- Ten of these form the bumper ring of a pool cleaner, which meets walls, ladders and vinyl liners at about 3 m/min.
- Datum: the ring's centre, in its own plane. Ten spokes, 36° apart, end between neighbouring chambers as upright blades that narrow outward, from 4.4 mm at R135 to 1.9 mm at R166.5. The blades are 7 mm high.
- At R162 each blade carries a peg on both sides: 8 mm across, cross-shaped, reaching 6.7 mm into the chamber. Each chamber is held by two pegs that face each other.
- The ring must reach at least R170 to protect the machine's corners, which stand at R162.
- The cleaner weighs only 3.5 N in water, and the ring must not float it. It should drain when lifted out.
- Sun and chlorine; 200,000 a year.

Sealed, ten chambers of this size would hold about 1.6 litres of air and lift with 16 N, over four times what the cleaner weighs in water. So they are hollow but flooded.

Blow moulding makes such a hollow piece in one step, and LDPE is soft enough for a liner and for fitting: the chamber is squeezed and sprung between its two pegs. Plain LDPE turns brittle in the sun, so it must be a UV-stabilised grade.

- It is a 36° piece of a ring at R162, 48 mm thick with a 1.2 mm wall, so it reaches R186.
- The end walls lean 2°, which leaves a wedge-shaped gap for the spoke's blade. They also slope back by 1.5° from their centres, and their edges are rounded to 2.5 mm.
- An 8 mm hole in each end takes a peg. The blade lies against the wall there and covers nearly all of the hole, so hardly any water passes beside the peg's ribs: flooding and draining rest on the next two holes.
- A 6 mm vent near the top of one end and a 6 mm drain near the foot of the other let air out and water through. All four holes are drilled after blowing.
- A low bead, 0.7 mm proud, runs round the middle.

The model, in build123d:

```python
"""Ring chamber."""

import math
from functools import cache
from build123d import *

DRAFT = 0.6
RING_R = 162
TUBE_R = 24
CHAMBERS = 10
CHAMBER_WALL = 1.2
SEAM_GAP, SEAM_WEDGE, SEAM_ROUND = 0.3, 2, 2.5
END_CONE = 1.5  # draft on the chambers' end walls
BEAD, BEAD_R = 0.7, 2.2
PEG_HOLE = 8
FLOOD_HOLE, FLOOD_AT = 6, 18.3  # each chamber vents at its crown and floods and drains at its foot: the ten keep 16 cm3 of air
ORIGIN = Vector(0, 0)


def patch(*points):
    face = Face(Wire.make_polygon(points))
    return face if face.normal_at().Z > 0 else Face(Wire.make_polygon(points[::-1]))


def turned(profile, centre=ORIGIN):
    """The profile (radius, height) turned about Z."""
    with BuildPart() as solid:
        with BuildSketch(Plane.XZ):
            add(patch(*profile))
        revolve(axis=Axis.Z)
    return Pos(centre) * solid.part


def post(centre, diameter, root, tip, lead=0, taper=DRAFT):
    """A round boss or core pin that has its diameter at the tip and widens toward the root."""
    way, radius = math.copysign(1, tip - root), diameter / 2
    end = [(radius, tip - way * lead), (radius - lead, tip)] if lead else [(radius, tip)]
    return turned([(0, root), (radius + abs(tip - root) * math.tan(math.radians(taper)), root), *end, (0, tip)], centre)


def chamber_end(angle, way):
    """A frame on the end wall beside the spoke at angle: its origin on the wall's centre, Z out of the chamber."""
    gap = SEAM_GAP + TUBE_R * math.tan(math.radians(SEAM_WEDGE))
    return Rot(0, 0, angle) * Pos(RING_R, way * gap) * Rot(0, 0, -way * SEAM_WEDGE) * Rot(90 * way, 0, 0)


CHAMBER_SPAN = 360 / CHAMBERS
CHAMBER_ENDS = [chamber_end(SEAM_WEDGE, 1), chamber_end(SEAM_WEDGE + CHAMBER_SPAN, -1)]
CHAMBER_HOLES = [*((end, PEG_HOLE) for end in CHAMBER_ENDS), *((Pos(0, 0, way * FLOOD_AT) * end, FLOOD_HOLE) for end, way in zip(CHAMBER_ENDS, (1, -1)))]


def chamber_body(depth):
    """The chamber's outside, or with depth its inside. Its first end is square to Y."""
    with BuildPart() as chamber:
        with BuildSketch(Plane.XZ):
            with Locations((RING_R, 0)):
                Circle(TUBE_R - depth)
        revolve(axis=Axis.Z, revolution_arc=CHAMBER_SPAN + 2 * SEAM_WEDGE)
        reach = 1.5 * TUBE_R
        for end in CHAMBER_ENDS:
            add(end * turned([(0, -depth), (reach, -depth - reach * math.tan(math.radians(END_CONE))), (reach, TUBE_R), (0, TUBE_R)]), mode=Mode.SUBTRACT)
        fillet([e for f in chamber.faces().filter_by(GeomType.CONE) for e in f.edges() if e.geom_type != GeomType.LINE and e.length > 1], SEAM_ROUND - depth)
        # A bead round its middle
        add(Rot(0, 0, SEAM_WEDGE + CHAMBER_SPAN / 2) * Pos(RING_R, 0) * Rot(90, 0, 30) * Solid.make_torus(TUBE_R + BEAD - BEAD_R, BEAD_R - depth))
    return chamber.part


@cache
def make_chamber():
    with BuildPart() as chamber:
        add(chamber_body(0))
        add(chamber_body(CHAMBER_WALL), mode=Mode.SUBTRACT)
        add([place * post(ORIGIN, size, -4, 1, taper=0) for place, size in CHAMBER_HOLES], mode=Mode.SUBTRACT)
    return chamber.part


result = make_chamber()
```
